- Leads sound from a slot in a gadget's case to a microphone, and seals it from the loudspeaker's noise inside.
- Datum: the 0.7 mm sound hole's centre on the board's face.
- Below: a dust mesh 4.4 mm across, its top at 0.2 mm.
- In front: the case's curved inner wall, 3.4 mm from the hole, with a radius of 21.8 mm about an upright axis behind it. Its slot is 5 × 1 mm, centred 3.1 mm up.
- Around: a frame's pocket 7.3 mm wide, back wall 1.8 mm behind the hole, ceiling at 4.3 mm. It should hold the part while the frame is lowered into the case.
- 20,000 a year. No adjustment at assembly.

Two seals at right angles, with no adjustment, need a soft part that is slightly too big. It is compression-moulded in silicone.

The nose is curved to 22.1 mm radius, so the case's wall squeezes it by about 0.3 mm. Underneath, a bead 0.45 mm high rings the sound hole and is squeezed by 0.3 mm. It alone touches the mesh, which keeps the force on the board low. The body is 7.5 mm wide, so the 7.3 mm pocket grips it by 0.1 mm a side during assembly and backs it up afterwards.

The duct's mouth is 5.3 × 1.4 mm, 0.2 mm larger than the slot above and below and 0.14 mm at each end, so a small offset does not cover the slot. It narrows to 1.8 mm and turns down into a 1.7 mm hole. A 0.6 mm chamfer on the lower front edge helps the nose slide down the wall.

The model, in CadQuery:

```python
"""Microphone boot. It seals the way from the slot to the sound hole.

The origin lies over the sound hole, on the body's underside: 0.35 above the board's face once fitted. The slot lies toward -Y.
Sizes that end in _Z are heights above the board's back.
"""

import cadquery as cq

FACE_Z = 10.4
BORE_R = 21.75  # the case's inner wall, level with the board's back; it widens slightly upward
SLOT_W, SLOT_T, SLOT_Z = 5, 1, 4.1  # microphone inlet
WINDOW_T = 1.5
TAPE_T = 0.2
GASKET_T = 0.5
GLASS_T = 1.1
BACKLIGHT_T = 0.5
TAPE_Z = FACE_Z - WINDOW_T - TAPE_T
LCD_TOP_Z = TAPE_Z - GASKET_T
LCD_Z = LCD_TOP_Z - GLASS_T - BACKLIGHT_T
CARRIER_T = 1.4
CARRIER_LEAD_IN = 0.5  # the pocket's ceiling lies so far above the frame's underside
LCD_FLOAT = 0.4
CARRIER_Z = LCD_Z - LCD_FLOAT - CARRIER_T
BOARD_T = 1
BOARD_Z = 0
BOARD_TOP_Z = BOARD_Z + BOARD_T
MIC_Y = -18.4
MESH_T = 0.1
FILM_T = 0.1
BOOT_W, BOOT_BACK, BOOT_CORNER, BOOT_LEAD_IN = 7.5, 1.8, 0.5, 0.6  # its back lies so far behind the sound hole
BOOT_SQUEEZE = 0.3
BOOT_NOSE_R = BORE_R + BOOT_SQUEEZE + 0.05
BEAD_D, BEAD_T = 3.2, 0.45  # round the sound hole; it alone is squeezed against the board
DUCT_D, MOUTH_MARGIN = 1.8, 0.2  # the duct's mouth clears the slot by so much above and below; the nose's curve leaves 0.14 at each end
BOOT_Z = BOARD_TOP_Z + FILM_T + MESH_T + BEAD_T - BOOT_SQUEEZE
BOOT_T = CARRIER_Z + CARRIER_LEAD_IN - BOOT_Z


def boot_duct():
    """The duct narrows from the shell's slot to the microphone; the origin lies over the board's sound hole."""
    mouth, half = BOOT_NOSE_R + MIC_Y, SLOT_W / 2 + MOUTH_MARGIN
    return (
        cq.Workplane("XY")
        .workplane(offset=SLOT_Z - BOOT_Z)
        .polyline([(-DUCT_D / 2, DUCT_D / 2), (-half, -mouth), (half, -mouth), (DUCT_D / 2, DUCT_D / 2)])
        .close()
        .extrude(SLOT_T / 2 + MOUTH_MARGIN, both=True)
    )


nose = cq.Workplane("XY").center(0, -MIC_Y).circle(BOOT_NOSE_R).extrude(BOOT_T)
bead = cq.Workplane("XY").circle(BEAD_D / 2).extrude(-BEAD_T, taper=25)
sound_hole = (
    cq.Workplane("XY")
    .workplane(offset=-BEAD_T)
    .circle(DUCT_D / 2 - 0.05)
    .extrude(BEAD_T + SLOT_Z - BOOT_Z)
)

boot = (
    cq.Workplane("XY")
    .center(0, BOOT_BACK - BOOT_W / 2)
    .rect(BOOT_W, BOOT_W)
    .extrude(BOOT_T)
    .edges("|Z")
    .fillet(BOOT_CORNER)
    .intersect(nose)
    .faces("<Z")
    .edges("<Y")
    .chamfer(BOOT_LEAD_IN)
    .union(bead)
    .cut(boot_duct())
    .cut(sound_hole)
)

result = boot
```
